A small gearmotor feeds a lunar rover's drill through a pair of gears, and this is the motor's gear. Its shaft is 6 mm across with a flat 0.5 mm deep, and ends 10 mm above the mounting plate. The mate is a stainless gear of module 1 with 40 teeth and a 20° pressure angle, coated with dry PTFE film, on a parallel shaft 40 mm away, with its teeth from 7 to 13 mm above the plate; both must turn at the same speed. A cover leaves 13.8 mm of height above the plate. The motor gives 0.4 N m at 60 rpm. No oil or grease may be used on the teeth, in vacuum and some dust. Two gears are needed a year.

Equal speed at 40 mm between shafts means 40 teeth of module 1 here too. I turn the blank, ream its bore and hob the teeth.

Without oil, stainless on stainless would tend to seize, so this gear is phosphor bronze and runs on its mate's dry film. The load is light: 0.4 N m at a 20 mm radius is 20 N. On a face 6 mm wide that bends the teeth with about 9 MPa. I thin the teeth by 0.1 mm for backlash, so that cold or a grain of dust doesn't bind the pair.

A hub 6 mm long and 16 across carries an M3 set screw, which bears on the shaft's flat. The hub points down, toward the motor, because the shaft ends partway through the teeth. The whole gear is 12 mm high. With 1 mm below it, it passes under the cover with 0.8 mm to spare.

The part in CadQuery (millimetres):

```python
"""Feed pinion."""

import math
import cadquery as cq

SLIP = 0.04
SMALL = dict(d=27, length=40, pilot=10, shaft=6, reach=16, screw=2.5, circle=18, key=(2, 3.9, 8))
MODULE, TEETH, GEAR_W, GEAR_HUB, HUB_WALL, BACKLASH = 1, 40, 6, 6, 5, 0.1
MESH = MODULE * TEETH

bore = SMALL["shaft"] + SLIP

pitch, pressure = MESH / 2, math.radians(20)
base, tip, root = pitch * math.cos(pressure), pitch + MODULE, pitch - 1.25 * MODULE


def flank(r, tooth, side):
    roll = math.acos(min(base / r, 1))
    half = (math.pi * MODULE / 2 - BACKLASH) / MESH + math.tan(pressure) - pressure - math.tan(roll) + roll
    angle = 2 * math.pi * tooth / TEETH + side * half
    return r * math.cos(angle), r * math.sin(angle)


outline = cq.Workplane("XY", origin=(0, 0, GEAR_HUB)).moveTo(*flank(root, 0, -1))
for k in range(TEETH):
    outline = (
        outline.threePointArc(flank(pitch, k, -1), flank(tip, k, -1))
        .radiusArc(flank(tip, k, 1), -tip)
        .threePointArc(flank(pitch, k, 1), flank(root, k, 1))
        .radiusArc(flank(root, k + 1, -1), -root)
    )

hub = cq.Workplane("XY").circle(bore / 2 + HUB_WALL).extrude(GEAR_HUB)
screw_hole = cq.Workplane("YZ", origin=(0, 0, GEAR_HUB / 2)).circle(3 / 2).extrude(pitch)

gear = (
    outline.close()
    .extrude(GEAR_W)
    .union(hub)
    .faces("<Z")
    .workplane()
    .hole(bore)
    .faces("<Z")
    .edges()
    .chamfer(0.3)
    .faces(">Z")
    .edges(cq.NearestToPointSelector((0, 0, GEAR_HUB + GEAR_W)))
    .chamfer(0.3)
    .cut(screw_hole)
)

result = gear
```
